- Carries a magnet picking head down into a bin of steel rings, at the end of a robot arm.
- Root: a round steel plate, Ø72 and 12 mm thick, whose bore will be made to suit.
- Far end: the head's seat lies 342 mm from the plate's outer face. The head has an M16 stud, 14 mm long, and is 60 mm long and Ø48 at its tip.
- A 6 mm air hose runs alongside. Rod and hose must stay within the head's Ø48.
- Worst load: the head catches in the bin and the wrist pushes with 230 N sideways at its tip.
- Every gram counts against the payload.
- Oily rings, knocks; 1,500 a year.

A straight piece with one thread needs no more than sawn tube. S235 is cheap, welds well to the plate and takes knocks.

- The tube is 26 mm outside with a 6 mm wall. Its Ø14 bore is the tapping size for M16, so the end is threaded 20 mm deep without first being bored out.
- Bending at the plate: 230 N × 402 mm = 92 N m. Over a section modulus of 1,580 mm³ that gives 59 MPa, a quarter of the steel's yield.
- A solid bar would weigh 1.5 kg; the tube weighs 1.0 kg.
- It is cut to 351 mm, of which 9 mm sits in the plate.
- With the hose against it, the rod reaches 19 mm from its axis, inside the head's 24 mm radius.

CAD program (build123d, mm):

```python
"""Tool rod, along z: the plate's outer face is at z = 158, and the head's seat at z = 500."""

from build123d import *

ADAPTER_END = 146
ROD_END = 500
ROD_D = 26
ROD_WALL = 6


def tube(outside, bore, start, end):
    with BuildPart() as length:
        with BuildSketch(Plane.XY.offset(start)):
            Circle(outside / 2)
            Circle(bore / 2, mode=Mode.SUBTRACT)
        extrude(amount=end - start)
    return length.part


with BuildPart() as rod:
    add(tube(ROD_D, ROD_D - 2 * ROD_WALL, ADAPTER_END + 3, ROD_END))
    with Locations((0, 0, ROD_END)):
        Hole(8, 20)  # M16 for the picker

result = rod.part
```
